Two of a toy quadcopter's four rotors need this propeller, 200,000 a year in all, turning anticlockwise seen from above and lifting 0.2 N at 33,400 rpm with about 1 mN·m from the motor. It goes straight onto a plain steel shaft 1.0 mm across that stands 5 mm out of the motor's flat top, must not rub on that top or on the lip of the motor's holder, which stands 0.9 mm above it round a 5.4 mm hole, and turns in a round opening 46 mm across. It will strike furniture and fingers, and a child has to be able to pull it off with less than 15 N and press on a new one.

At 20 mm radius the blades clear the opening by 3 mm, and their tips run at 3,500 rad/s × 0.02 m = 70 m/s. Polypropylene is light and gives when it hits something.

The blade angle falls from 35° near the hub to 18° at 17.5 mm radius, because the outer blade meets the air faster. Thickness falls from about 1.0 to 0.8 mm over the same length. The mould is gated on the hub, so both blades fill alike and balance.

The hub is 4.4 mm across and 6.6 mm tall. Its bore is 4.6 mm deep, so the shaft bottoms in it and leaves 0.4 mm over the motor. The hub's lowest 0.5 mm turns inside the holder's lip, with 0.5 mm to spare all round. Most of the bore, at 1.03 mm, only guides. Three flats on a 0.9 mm circle grip the shaft over the last 1.3 mm. A full-length press fit would be hard for a child to draw off. The pull-off force is estimated at 8 to 14 N and has to be tested.

The part in FreeCAD (millimetres):

```python
"""Anticlockwise propeller; z = 0 is the hub's underside, 0.4 mm above the motor's top."""

import math
import FreeCAD as App
import Part
from FreeCAD import Vector

DRAFT = 1
LEAD_IN = 0.3
PRESS = 0.1
SHAFT_D = 1
SHAFT_OUT = 5
PROP_R, HUB_D, HUB_L, HUB_GAP, PROP_BORE, PROP_GRIP = 20, 4.4, 6.6, 0.4, 1.03, 1.3
BLADE_PLAN = [(1, 1.5), (4, 2.1), (8, 2.9), (12, 3.3), (16, 2.9), (19, 1.6), (PROP_R, -0.2), (19, -2.2), (16, -3.9), (12, -4.4), (8, -3.9), (4, -2.5), (1, -1.5)]
BLADE = [(0, 3.3, 37, 1.3), (3.5, 3.3, 35, 1.2), (7, 3.3, 30, 1), (10.5, 3.4, 25, 0.9), (14, 3.4, 21, 0.85), (17.5, 3.5, 18, 0.8), (21, 3.6, 15, 0.8)]
BLADE_HALF, BLADE_LAND, CAMBER = 4.8, 0.55, 0.45


def lean(height, draft=DRAFT):
    return abs(height) * math.tan(math.radians(draft))


def spline(points):
    curve = Part.BSplineCurve()
    curve.interpolate(points)
    return curve.toShape()


def blade_line(row, share):
    """Three points across a blade, share of its thickness above the camber line; the leading edge is at +y."""
    x, z, angle, thick = row
    rise = BLADE_HALF * math.tan(math.radians(angle))
    edge = z - CAMBER + share * BLADE_LAND
    return [Vector(x, -BLADE_HALF, edge - rise), Vector(x, 0, z + share * thick), Vector(x, BLADE_HALF, edge + rise)]


def blade_section(row):
    over, under = blade_line(row, 0.5), blade_line(row, -0.5)
    return Part.Wire([spline(over), Part.makeLine(over[2], under[2]), spline(under[::-1]), Part.makeLine(under[0], over[0])])


def triangle(inside, z):
    """A triangle about the z axis, its flats at the distance inside and one corner on +x."""
    r = inside / math.cos(math.pi / 3)
    corners = [Vector(r * math.cos(math.radians(a)), r * math.sin(math.radians(a)), z) for a in (0, 120, 240)]
    return Part.makePolygon(corners + corners[:1])


def make_propeller_ccw():
    r, waist, dome = HUB_D / 2, BLADE[0][1], 1.7

    # Half section of the hub, with the dome's arc tangent to the drafted side and the flat top
    top_r = r - lean(HUB_L - waist)
    tangent = dome * math.tan(math.radians((90 - DRAFT) / 2))
    side, middle = math.radians(DRAFT), math.radians((90 + DRAFT) / 2)
    centre = Vector(top_r - tangent, 0, HUB_L - dome)
    arc_start = Vector(top_r + tangent * math.sin(side), 0, HUB_L - tangent * math.cos(side))
    arc_middle = centre + Vector(dome * math.cos(middle), 0, dome * math.sin(middle))
    arc_end = Vector(top_r - tangent, 0, HUB_L)
    outline = Part.makePolygon([arc_end, Vector(0, 0, HUB_L), Vector(0, 0, 0), Vector(r - lean(waist), 0, 0), Vector(r, 0, waist), arc_start])
    arc = Part.Arc(arc_start, arc_middle, arc_end).toShape()
    hub = Part.Face(Part.Wire(outline.Edges + [arc])).revolve(Vector(0, 0, 0), Vector(0, 0, 1), 360)

    blade = Part.makeLoft([blade_section(row) for row in BLADE], True, False, False, 8)
    plan = [Vector(x, y, -2) for x, y in BLADE_PLAN]
    plan_face = Part.Face(Part.Wire([spline(plan), Part.makeLine(plan[-1], plan[0])]))
    blade = blade.common(plan_face.extrude(Vector(0, 0, HUB_L + 4)))
    other_blade = blade.rotated(Vector(0, 0, 0), Vector(0, 0, 1), 180)
    propeller = hub.multiFuse([blade, other_blade]).removeSplitter()

    # The bore guides the motor's 1 mm shaft, which bottoms in it. Only three short flats at its end grip, 0.1 tight: 8 to 14 N draw it off
    depth, flat = SHAFT_OUT - HUB_GAP, (SHAFT_D - PRESS) / 2
    # Below the grip the triangle clears the round bore
    seat = Part.makeLoft([
        triangle(flat + PRESS, 0),
        triangle(flat + PRESS, depth - PROP_GRIP - LEAD_IN),
        triangle(flat, depth - PROP_GRIP),
        triangle(flat, depth),
    ], True, True)
    bore = Part.makeCylinder(PROP_BORE / 2, depth).common(seat)
    mouth = Part.makeCone(SHAFT_D / 2 + LEAD_IN, SHAFT_D / 2 - PRESS, LEAD_IN + PRESS)
    return propeller.cut(bore).cut(mouth)


result = make_propeller_ccw()
Part.show(result)
```
